Between a silicon thyristor chip, 18 mm square, and the copper strap soldered above it, a part is needed that gathers 250 A rms from the chip's cathode and keeps the copper's expansion off the silicon. With the chip's centre as datum, the strap covers y -7.3 to 1.7 and ends at x 5.5, while a gate link occupies x 5.5 to 7.1, y 5.7 to 7.3 and must stay clear by at least 0.7 mm. The chip's outer 1 mm must also stay free. The joints see -40 to 125 °C under gel, and production takes 80,000 pieces a year.

Copper expands by about 17 ppm/K and silicon by about 3. Molybdenum, at about 5, follows the chip closely and still conducts well. It is blanked from sheet and nickel-plated, since solder does not wet it bare.

A 15 mm square leaves 1.5 mm free round the chip's edge. One corner is cut off by 5 mm along both sides, which leaves 0.85 mm to the gate link.

The strap leaves a band 5.8 mm wide uncovered, so up to 39% of the current, about 100 A, runs sideways in the plate. At 1 mm thickness it has 15 mm² for this, under 7 A/mm². The corners are rounded to 0.8 mm for the blanking die.

The part in FreeCAD (millimetres):

```python
"""Cathode plate. Spreads the current over the cathode; its cut corner clears the gate."""

import FreeCAD as App
import Part
from FreeCAD import Vector

PLATE, PLATE_T, PLATE_CUT, PLATE_R = 15, 1, 5, 0.8
PLATE_OUTLINE = [(-PLATE / 2, -PLATE / 2), (PLATE / 2, -PLATE / 2), (PLATE / 2, PLATE / 2 - PLATE_CUT),
                 (PLATE / 2 - PLATE_CUT, PLATE / 2), (-PLATE / 2, PLATE / 2)]
outline = PLATE_OUTLINE
radius = PLATE_R
thickness = PLATE_T

points = [Vector(x, y, 0) for x, y in outline]
shape = Part.Face(Part.makePolygon(points + points[:1]))
flat = shape.extrude(Vector(0, 0, thickness))
corners = [e for e in flat.Edges if e.BoundBox.ZLength > thickness / 2]
flat = flat.makeFillet(radius, corners)

result = flat
Part.show(result)
```
